Soft wrap for the calf, just below the knee joint of a leg brace. Heights are measured down the shin from the lower knee pin.

- It goes once round the leg and opens behind, so that a seated patient can be strapped in.
- Shape of the leg: nearly a cylinder. The wrap's outer face has a radius of 66 mm at 62 mm down and 70 mm at 186 mm.
- A stiff cuff inside it is screwed to the brace's frame through two 13 mm bosses, one on each side at 62 mm down. Their roots flare to 16 mm.
- A 44 mm hook-and-loop band closes it behind, from 128 to 172 mm down.
- The next wrap begins 198 mm down at the front, with the shin's length at its middle setting. The setting moves that wrap up to 12 mm up or down.
- The hollow of the knee must stay free when the knee bends past 100°.
- It is worn for hours over clothing and must breathe. 100 a year.

Spacer fabric, 3 mm thick, breathes and cushions, and it can be cut flat and laid round. The leg tapers so little that the blank is almost a straight strip, some 420 to 430 mm long.

The lower edge is level at 186 mm, 12 mm above the next wrap at the front in the middle setting. At the shortest setting the two edges just meet there. The upper edge is not level. It stands 30 mm below the pin in front, 44 mm at the sides and 122 mm behind. The cloth is thus 156 mm high over the shin but only 64 mm at the back, where a bent knee would otherwise bunch it up. Those 64 mm still cover the closing band, with 6 mm to spare above it and 14 mm below.

Two 16 mm holes let the cuff's flared bosses through. The cloth hangs on the whole face of the cuff, so the holes need no eyelets. The ends meet edge to edge behind the calf, without a lap to press on the leg.

The model, in CadQuery:

```python
"""Upper shin wrap. The origin lies on the leg's axis, level with the lower knee pin and 10 mm behind it.
z points up the shin, so places below the pin have negative z; the front is toward -Y."""

import math
import cadquery as cq

SIDES = (-1, 1)
WRAP = 3
SIDE_BOSS_D, BOSS_FLARE = 13, 1.5
CALF_CONE = (64.2, -1.8)
CALF_WRAP = [(-179.5, -186, -122), (-90, -186, -44), (0, -186, -30), (90, -186, -44), (179.5, -186, -122)]
CALF_STUD_Z = -62


def sin(angle):
    return math.sin(math.radians(angle))


def cos(angle):
    return math.cos(math.radians(angle))


def tan(angle):
    return math.tan(math.radians(angle))


def on_cone(cone, turn, z, lift=0):
    radius = cone[0] + z * tan(cone[1]) + lift * cos(cone[1])
    return cq.Vector(radius * sin(turn), -radius * cos(turn), z - lift * sin(cone[1]))


def cone_place(cone, turn, z, lift=0):
    """A place on a cone, with its z pointing away from the leg."""
    return cq.Plane(
        origin=on_cone(cone, turn, z, lift),
        xDir=cq.Vector(cos(turn), sin(turn), 0),
        normal=on_cone(cone, turn, z, 1) - on_cone(cone, turn, z),
    )


def edges_at(rows, turn):
    """A wrap's lower and upper edge, eased from row to row."""
    a, b = next((a, b) for a, b in zip(rows, rows[1:]) if turn <= b[0] + 1e-6)
    share = (1 - cos(180 * (turn - a[0]) / (b[0] - a[0]))) / 2
    return [u + (v - u) * share for u, v in zip(a[1:], b[1:])]


def make_band(cone, rows, lift, thick, holes=()):
    """Flat stock laid round a cone."""
    first, last = rows[0][0], rows[-1][0]
    count = max(math.ceil((last - first) / 6), 16)
    sections = []
    for turn in (first + (last - first) * k / count for k in range(count + 1)):
        low, high = edges_at(rows, turn)
        corners = [(low, lift), (low, lift + thick), (high, lift + thick), (high, lift)]
        sections.append(cq.Wire.makePolygon([on_cone(cone, turn, z, h) for z, h in corners], close=True))
    band = cq.Workplane(obj=cq.Solid.makeLoft(sections))
    for turn, z, d in holes:
        band = band.cut(cq.Workplane(cone_place(cone, turn, z, lift + thick / 2)).cylinder(thick + 3, d / 2))
    return band


CALF_STUDS = [(s * 90, CALF_STUD_Z) for s in SIDES]
SIDE_HOLE = SIDE_BOSS_D + 2 * BOSS_FLARE

result = make_band(CALF_CONE, CALF_WRAP, -WRAP, WRAP, [(*at, SIDE_HOLE) for at in CALF_STUDS])
```
